A tube-opening machine shows its state by a green line of light on the rounded shoulder of its white housing, and this part carries the light from a lamp inside to the outer surface. Take the centre of the shoulder's arc as datum: the outside has a radius of 45 mm, the wall is 4.4 mm thick, and a slot at least 5.2 mm wide runs through it from 4.9 to 37.1 mm left of the centre. The lamp is a self-adhesive module, 30 x 8 x 2 mm, which needs a flat face square to the light's path. The part goes in from inside, must not be pushed out or in by a finger, and carries no other load. We need 300 a year.

The light only has to travel in one plane, so a flat profile cut from 5 mm acrylic does the job. A laser cuts the whole outline without a tool. At its nominal thickness it passes the 5.2 mm slot, but sheet varies: extruded 5 mm acrylic may be 5.25 mm thick, and cast acrylic up to 5.9 mm. So order extruded sheet and gauge it before it is cut: up to 5.1 mm will do. Along the slot, the 32 mm profile has 0.2 mm of play.

The outer edge is an arc of 45 mm radius, so it lies flush with the shoulder. Behind the wall the profile widens to shoulders on a 40.5 mm radius, 0.1 mm inside the wall's inner face. They reach about 7 mm past each end of the slot. They stop the guide from coming out, and give the glue a surface that keeps it from being pushed in.

The inner end is a straight edge 30 mm from the centre, square to a line at 127°, which points at the middle of the slot where it opens inside the wall; at the outer face the middle lies at about 121°. It is 52 mm long, so the 30 mm lamp sticks to it with room at both ends. The lamp is wider than the 5 mm edge, and some of its light is lost at the sides.

The part in build123d (millimetres):

```python
"""Light guide."""

import math
from build123d import *

ADD = Mode.ADD


def tan(angle):
    return math.tan(math.radians(angle))


def polar(radius, angle, x=0, y=0):
    return x + radius * math.cos(math.radians(angle)), y + radius * math.sin(math.radians(angle))


HALF_L = 300
WALL = 4.4
SEAM_Z = 65
SHOULDER_Z = 202
END_LEAN = 10
SHOULDER_R = 45
LIGHT_X = (-275, -243)
LIGHT_W = 5


def patch(xs, ys, radius=0, mode=ADD):
    """A rectangle in a sketch, between these limits."""
    with Locations((sum(xs) / 2, sum(ys) / 2)):
        RectangleRounded(xs[1] - xs[0], ys[1] - ys[0], radius, mode=mode) if radius else Rectangle(xs[1] - xs[0], ys[1] - ys[0], mode=mode)


def end_x(z, inset=0):
    return HALF_L - inset - (z - SEAM_Z) * tan(END_LEAN)


LIGHT_CENTRE = (-end_x(SHOULDER_Z - SHOULDER_R, SHOULDER_R / math.cos(math.radians(END_LEAN))), SHOULDER_Z - SHOULDER_R)
LIGHT_FOOT, LIGHT_WAY = 30, 127

with BuildPart() as guide:
    with BuildSketch():
        Circle(SHOULDER_R)
        patch([x - LIGHT_CENTRE[0] for x in LIGHT_X], (0, 2 * SHOULDER_R), mode=Mode.INTERSECT)
        Circle(SHOULDER_R - WALL - 0.1)  # shoulders, glued behind the wall
        with Locations(polar(LIGHT_FOOT + 20, LIGHT_WAY)):
            Rectangle(40, 52, rotation=LIGHT_WAY, mode=Mode.INTERSECT)
    extrude(amount=LIGHT_W)

result = guide.part
```
